Design the left landing skid of a 55 kg spraying drone. Datum: the ground under the aircraft's centre; x left, y aft, z up, in mm.

Its ends enter two sockets, bored 25 mm and 46 mm deep. The ends stop at (160, -262, 474) in front and (160, 220, 380) behind. Both sockets point down and 8.5° aft. Two rubber feet for a 25 mm round bar sit at (221, -282, 17) and (207, 282, 17), and each needs 40 mm of straight length. A cross-brace clamp, 66 mm long and also bored 25 mm, grips the rear leg at (184, 318, 155).

Keep 90 mm of ground clearance for 120 mm either side of the middle, for clods and stubble. A hard landing puts 540 N on each foot. It lives in mud and crop chemicals. 300 a year.

Every neighbour grips 25 mm, so one continuous tube can run from socket to socket with no joint to loosen. I choose 6061-T6 with a 2 mm wall, bent on a CNC bender in the softer T4 state and then aged.

The front leg swings forward to y = -384 before it returns to the foot, and that bend is the worst place: 540 N × 102 mm = 55 N m. The tube's section modulus is 770 mm³, so it sees 72 MPa, well within the alloy.

Between the feet the tube rises to a centre height of 119 mm, which leaves 106 mm beneath it. The ground runs keep 44 mm straight in front and 51 mm behind for the feet. All nine bends have a 50 mm centre-line radius, so one bending die makes the whole skid. The legs lean inward as they rise, by 10° in front and 8.5° behind, which gives a wider stance on the ground.

The part in OpenSCAD (millimetres):

```openscad
// Left skid.

$fn = 96;

TILT = 8.5;
NOSE_Y = -246;
NOSE_Z = 506;
TAIL_Y = 203;
TAIL_Z = 407;
MEMBER_HALF = 25;
SKID_D = 25;
SKID_WALL = 2;
SKID_R = 50;
SKID_X = 214;
SKID_Z = 17;
SKID_LEAN = 10;
SKID_TOE = 1.4;
LEG_X = 160;
LEG_Y = [-21, -13];  // front, rear
LEG_STUB = [125, 98];
LEG_FLANGE = 4;
SKID_TURNS = [[-390, 138], [-337, SKID_Z], [-236, SKID_Z], [-153, 119], [153, 119], [236, SKID_Z], [396, SKID_Z]];
NOSE = [0, NOSE_Y, NOSE_Z];
TAIL = [0, TAIL_Y, TAIL_Z];

// A point given in a frame that sits at place and is tilted about x.
function point(place, x = 0, y = 0, z = 0) =
    place + [x, y * cos(TILT) - z * sin(TILT), y * sin(TILT) + z * cos(TILT)];

function unit(v) = v / norm(v);

// The corners of a skid's centre line, from the front leg's top to the rear leg's.
function skid_corners(side) =
    let (top = -MEMBER_HALF - LEG_FLANGE)
    [
        for (z = [top, -LEG_STUB[0]]) point(NOSE, side * LEG_X, LEG_Y[0], z),
        for (t = SKID_TURNS)
            [side * (SKID_X - (t[1] - SKID_Z) * tan(SKID_LEAN) - t[0] * tan(SKID_TOE)), t[0], t[1]],
        // the tail's frame faces backwards
        for (z = [-LEG_STUB[1], top]) point(TAIL, side * LEG_X, -LEG_Y[1], z)
    ];

// The [position, direction] pairs along the bend at corner b, between a and c.
function bend(a, b, c, r) =
    let (
        into = unit(b - a),
        out = unit(c - b),
        angle = atan2(norm(cross(into, out)), into * out),
        inward = unit(out - into * (into * out)),
        start = b - into * r * tan(angle / 2),
        steps = ceil(angle * $fn / 360) + 1
    )
    [
        for (i = [0 : steps])
            let (t = angle * i / steps)
            [start + r * (sin(t) * into + (1 - cos(t)) * inward), cos(t) * into + sin(t) * inward]
    ];

// The centre line with every inner corner rounded to radius r.
function rounded_path(corners, r) =
    let (last = len(corners) - 1)
    [
        [corners[0], unit(corners[1] - corners[0])],
        for (i = [1 : last - 1]) each bend(corners[i - 1], corners[i], corners[i + 1], r),
        [corners[last], unit(corners[last] - corners[last - 1])]
    ];

// A circle of radius r square to the path; the path never runs along x.
function ring(station, r) =
    let (
        u = unit(cross([1, 0, 0], station[1])),
        v = cross(station[1], u)
    )
    [for (k = [0 : $fn - 1]) station[0] + r * (cos(k * 360 / $fn) * u + sin(k * 360 / $fn) * v)];

function quad(a, b, c, d) = [[a, b, c], [a, c, d]];

module tube(path, d, wall) {
    n = $fn;
    last = len(path) - 1;
    end = last * 2 * n;

    // each station holds its outer ring, then its inner one
    points = [for (s = path) each concat(ring(s, d / 2), ring(s, d / 2 - wall))];

    faces = [
        for (i = [0 : last - 1], k = [0 : n - 1])
            let (p = i * 2 * n, q = p + 2 * n, m = (k + 1) % n)
            each concat(
                quad(p + k, q + k, q + m, p + m),
                quad(p + n + k, p + n + m, q + n + m, q + n + k)
            ),
        // the two open ends
        for (k = [0 : n - 1])
            let (m = (k + 1) % n)
            each concat(
                quad(k, m, n + m, n + k),
                quad(end + k, end + n + k, end + n + m, end + m)
            )
    ];

    polyhedron(points = points, faces = faces, convexity = 10);
}

side = 1;

tube(rounded_path(skid_corners(side), SKID_R), SKID_D, SKID_WALL);
```
